This part is the front cover of a blank panel that closes one unit of a 19-inch rack. A bracket at each end carries it. Positions are from the centre of its front face.

- Each bracket laps behind the cover from 206 to 220 mm out with a flat plate, 40.12 mm high over its finish. The plate must lie flat on the cover's back. Beyond 220 mm the bracket steps forward, by whatever the cover's thickness needs.
- M4 screws enter from the front at 214 mm out, 10 mm above and below centre. Their toothed flanges are 8.5 mm across and must reach bare metal through any finish; the teeth are 0.15 mm high. The tips end 6 mm behind the face and must not stand out at the rear.
- The screws alone keep each bracket square, within 0.6°.
- The brackets are 44 mm high, and the cover's edges line up with them.
- A 50 N push at the centre, on supports 465 mm apart, may bend it 2 mm and leave no set.
- Mass: 300 g at most.
- Dry indoor air; matt black front; no vents.
- 50,000 a year.

Stiffness at low mass decides the shape. A flat 1.2 mm strip would sag about 80 mm under the push, so I fold a flange along the top and bottom, 10 mm deep over all. That gives about 515 mm⁴, 1.0 mm of sag and 89 MPa at the flange tips. At 8 mm deep the tips reach about 140 MPa, at which DC01 steel may yield. The flanges also hide the screw tips.

The sheet is 1.2 mm DC01, about 250 g; 1.5 mm would weigh about 309 g. A progressive die suits the volume.

The steel is 43.88 mm high, which leaves 0.06 mm a side for black powder, thin enough for the screw teeth to cut. An inside bend radius of 0.6 mm leaves 40.28 mm of flat for the bracket's plate; at 0.7 mm the plate would ride on the bends.

The holes are 4.3 mm. Coated, they let a bracket turn 0.5°; 4.5 mm holes would allow 1.1°.

The model, in CadQuery:

```python
"""Panel. Channel along x, with its face on y = 0 and its flanges toward +y."""

import cadquery as cq

HEIGHT = 44
COAT = 0.06
STEEL_H = HEIGHT - 2 * COAT
PANEL_L = 440
PANEL_T = 1.2
DEPTH = 10
PANEL_BEND_R = 0.6
FLANGE_CORNER_R = 1
CLEARANCE_D = 4.3  # ISO 273 fine for M4, so that the screws hold the ears square
SCREW_INSET = 6
SCREW_PITCH = 20
SCREW_X = PANEL_L / 2 - SCREW_INSET

inside = (
    cq.Workplane("XY", origin=(0, PANEL_T, 0))
    .box(PANEL_L, 2 * DEPTH, STEEL_H - 2 * PANEL_T, centered=(True, False, True))
    .edges("|X")
    .fillet(PANEL_BEND_R)
)

panel = (
    cq.Workplane("XY")
    .box(PANEL_L, DEPTH, STEEL_H, centered=(True, False, True))
    .edges("|X and <Y")
    .fillet(PANEL_BEND_R + PANEL_T)
    .cut(inside)
    .edges("|Z and >Y")
    .fillet(FLANGE_CORNER_R)
    .copyWorkplane(cq.Workplane("XZ"))
    .rarray(2 * SCREW_X, SCREW_PITCH, 2, 2)
    .hole(CLEARANCE_D)
)

result = panel
```
